Sixteen thousand a year, two per hand drill. This bevel pinion turns loosely on a 5.97 mm spindle and drives it through a sliding pawl.

Measure along the spindle from the wheel's axis. The wheel has 56 teeth, module 1.4, pressure angle 30 degrees, tooth faces from 32.5 to 40 mm radius, axes at 90 degrees. The pinion thrusts on the frame at 41 mm. Its inner end runs in a 10 mm recess with its floor at 7.75 mm, in a body that ends at 19 mm. Keep a loose washer, 10 mm bore and 2 mm thick, against that body.

The pawl's arms catch at 8.75 mm; where they must idle, they are cut away for 2.75 mm along the axis. Their inner corners run at 4.25 mm radius, out to 18.9 mm. After a reversal the drive must bite within 40 degrees.

Torque: 1.05 N m in work, 3 N m when locked and forced.

Gear teeth, hub and ratchet teeth in one small piece suit metal injection moulding. I choose 16MnCr5, case-hardened, with the bore ground to 6 mm afterwards. The gear has 14 teeth. They taper toward the wheel's axis and leave the mould that way, so the hub stays slimmer than their small end.

At the inner end are ten square ratchet teeth, which bite within 36 degrees. They are 1.7 mm wide along the axis, so they pass the 2.75 mm cut-outs with 0.5 mm on each side. Each is 1.5 mm thick; at 3 N m it carries 3000/4.6 = 650 N, or about 255 MPa of shear. The root is 8.5 mm in diameter, so it supports the arms' corners at 4.25 mm radius. Behind the teeth a 7.7 mm neck leaves the arms 0.4 mm free.

A 9.8 mm step carries the washer, and a 10.4 mm shoulder keeps it there. An oil hole feeds the bore.

CAD program (CadQuery, mm):

```python
"""Pinion."""

from math import acos, atan, cos, hypot, pi, radians, sin, tan
import cadquery as cq

MODULE, WHEEL_TEETH, PINION_TEETH = 1.4, 56, 14
FLANK = 30
PINION_ADDENDUM = 0.85 * MODULE
WHEEL_PITCH_R, PINION_PITCH_R = MODULE * WHEEL_TEETH / 2, MODULE * PINION_TEETH / 2
CONE, CONE_LENGTH = atan(PINION_TEETH / WHEEL_TEETH), hypot(WHEEL_PITCH_R, PINION_PITCH_R)
WINDOW_L = 82
BEARING_D = 6
OIL_D = 2
END_PLAY = 0.1
CASING_L = 38
WASHER_T = 2
PINION_HUB_D, PINION_FRONT, PINION_BACK, PINION_BOSS_D = 10.4, 33, WINDOW_L / 2 - END_PLAY, 13
HUB_OIL_Z, HUB_OIL_ANGLE = 28, 210
RATCHET_TEETH, RATCHET_D, RATCHET_ROOT_D, RATCHET_TOOTH, RATCHET_W, RATCHET_X = 10, 9.8, 8.5, 1.5, 1.7, 8.75  # the root of a gap bears the arm that is drawn into it
NECK_D = 7.7
SHOULDER_X = CASING_L / 2 + WASHER_T + 2 * END_PLAY


def turned(points):
    """A round piece from the diameters and heights of its half section."""
    return (
        cq.Workplane("XZ")
        .polyline([(d / 2, z) for d, z in points])
        .close()
        .revolve(360, (0, 0, 0), (0, 1, 0))
    )


def solid(outside):
    """An outline, closed along the axis."""
    return [(0, outside[0][1]), *outside, (0, outside[-1][1])]


def pinion_outline(z):
    """The pinion's teeth across its axis, z from the apex: the involutes of its back cone, with a gap on x."""
    pitch = PINION_PITCH_R / cos(CONE)
    base, involute = pitch * cos(radians(FLANK)), lambda a: tan(a) - a

    def point(height, tooth, side):
        half = pi * MODULE / 4 / pitch + involute(radians(FLANK)) - involute(acos(min(base / (pitch + height), 1)))
        radius = z * tan(CONE + atan(height / CONE_LENGTH))
        angle = (tooth + 0.5) * 2 * pi / PINION_TEETH + side * half / cos(CONE)
        return radius * cos(angle), radius * sin(angle)

    outline = cq.Workplane("XY", origin=(0, 0, z)).moveTo(*point(-0.85 * MODULE, 0, -1))
    for k in range(PINION_TEETH):
        outline = (
            outline.threePointArc(point(0, k, -1), point(PINION_ADDENDUM, k, -1))
            .lineTo(*point(PINION_ADDENDUM, k, 1))
            .threePointArc(point(0, k, 1), point(-0.85 * MODULE, k, 1))
            .threePointArc(point(-1.2 * MODULE, k + 0.5, 0), point(-0.85 * MODULE, k + 1, -1))
        )
    return outline.close().val()


pinion_back = [(0, PINION_BACK), (PINION_BOSS_D, PINION_BACK), (30, PINION_BACK - 3.5)]
NECK = (RATCHET_X + RATCHET_W / 2, CASING_L / 2)  # the pawl's arms pass over it
pinion_hub = [(NECK_D, NECK[0]), (NECK_D, NECK[1]), (RATCHET_D, NECK[1]), (RATCHET_D, SHOULDER_X), (PINION_HUB_D, SHOULDER_X), (PINION_HUB_D + 0.3, PINION_FRONT), (PINION_HUB_D + 2.4, PINION_FRONT), (PINION_HUB_D + 2.4, PINION_FRONT + 1)]


def make_pinion_moulding():
    teeth = cq.Workplane(
        obj=cq.Solid.makeLoft([pinion_outline(PINION_FRONT), pinion_outline(PINION_BACK)], True)
    ).cut(turned([*pinion_back, (30, PINION_BACK + 1), (0, PINION_BACK + 1)]))

    # the hub runs into the front of the teeth with a fillet
    hub = (
        turned(solid(pinion_hub))
        .edges("%CIRCLE")
        .edges(cq.selectors.RadiusNthSelector(-2))
        .fillet(0.8)
    )

    ratchet_plane = cq.Workplane("XY", origin=(0, 0, NECK[0]))
    ratchet = (
        ratchet_plane.circle(RATCHET_ROOT_D / 2)
        .extrude(-RATCHET_W)
        .union(
            cq.Workplane("XY", origin=(0, 0, NECK[0]))
            .polarArray(RATCHET_D / 2, 180 / RATCHET_TEETH, 360, RATCHET_TEETH)
            .rect(2, RATCHET_TOOTH)
            .extrude(-RATCHET_W)
        )
        .intersect(cq.Workplane("XY", origin=(0, 0, NECK[0])).circle(RATCHET_D / 2).extrude(-RATCHET_W))
    )
    return teeth.union(hub).union(ratchet)


hub_oil_hole = (
    cq.Workplane("YZ", origin=(0, 0, HUB_OIL_Z))
    .circle(OIL_D / 2)
    .extrude(PINION_HUB_D)
    .rotate((0, 0, 0), (0, 0, 1), HUB_OIL_ANGLE)
)

result = (
    make_pinion_moulding()
    .cut(cq.Workplane("XY").circle(BEARING_D / 2).extrude(PINION_BACK + 1))
    .cut(hub_oil_hole)
)
```
